We need a stiffener for the foot of a robot pedestal. Each leg is a 120 mm square tube in mild steel, standing in the middle of a 240 mm square foot plate, 20 mm thick, also mild steel. A fillet weld joins the two. One stiffener goes on the middle of each leg face, so a pedestal takes 16 and a year takes 4,800.

The plate runs 60 mm past the leg. Its anchor holes, 22 mm, sit on a 180 mm square and must stay open to a socket. A cross rail starts 220 mm above the plate on some faces.

When the arm hits its end stop, each leg sees 3.8 kN sideways at its top, 340 mm above the plate. Its vertical load reaches 3.8 kN either way. The floor gets washed.

Treated as a free post, the leg brings 3.8 kN × 0.34 m = 1.3 kN m down to its foot. A stiffener on each side widens its stance from 120 to 224 mm, so about 5.8 kN arrives at the outer end.

I make it a plain triangle of 15 mm S235, laser-cut and welded to leg and plate. Its square inner corner needs the place of the leg's own weld, so the stiffeners are tacked on before that seam is run, and the seam stops against them. It is 52 mm long, which leaves 8 mm of plate beyond it, and 105 mm high. Where it meets the leg, 5.8 kN × 52 mm over a 15 × 105 section is about 11 MPa, and 18 MPa if one stiffener took the leg's whole vertical load as well.

The two points are cut off to 4 mm lands, because a sharp tip would burn away under the weld. The outer end sets the length: at 58 mm, a 4 mm fillet across it wouldn't fit on the 2 mm of plate left there, and wash water would creep in under the stiffener. At 52 mm the fillet has its place and closes that end. Standing on the leg's centreline, it stays over 80 mm from the anchor holes' centres. There is no bend and no hole, so 4,800 a year nest well on plate.

The part in build123d (millimetres):

```python
"""Gusset, drawn lying flat: x runs out from the leg's face, y up from the foot plate, z through the thickness."""

from build123d import *

GUSSET_W, GUSSET_H, GUSSET_T = 52, 105, 15  # the width leaves 8 of the foot plate for the weld across the outer end


def outline(points, plane=Plane.XY):
    """A sketch through corners (a, b) or (a, b, radius)."""
    area = sum(p[0] * q[1] - p[1] * q[0] for p, q in zip(points, [*points[1:], points[0]]))
    with BuildSketch(plane) as shape:
        Polygon(*[p[:2] for p in points][:: 1 if area > 0 else -1], align=None)
        for a, b, radius in (p for p in points if len(p) > 2):
            fillet(shape.vertices().sort_by_distance((a, b))[0], radius)
    return shape.sketch


with BuildPart() as gusset:
    extrude(outline([(0, 0), (GUSSET_W, 0), (GUSSET_W, 4), (4, GUSSET_H), (0, GUSSET_H)]), GUSSET_T)

result = gusset.part
```
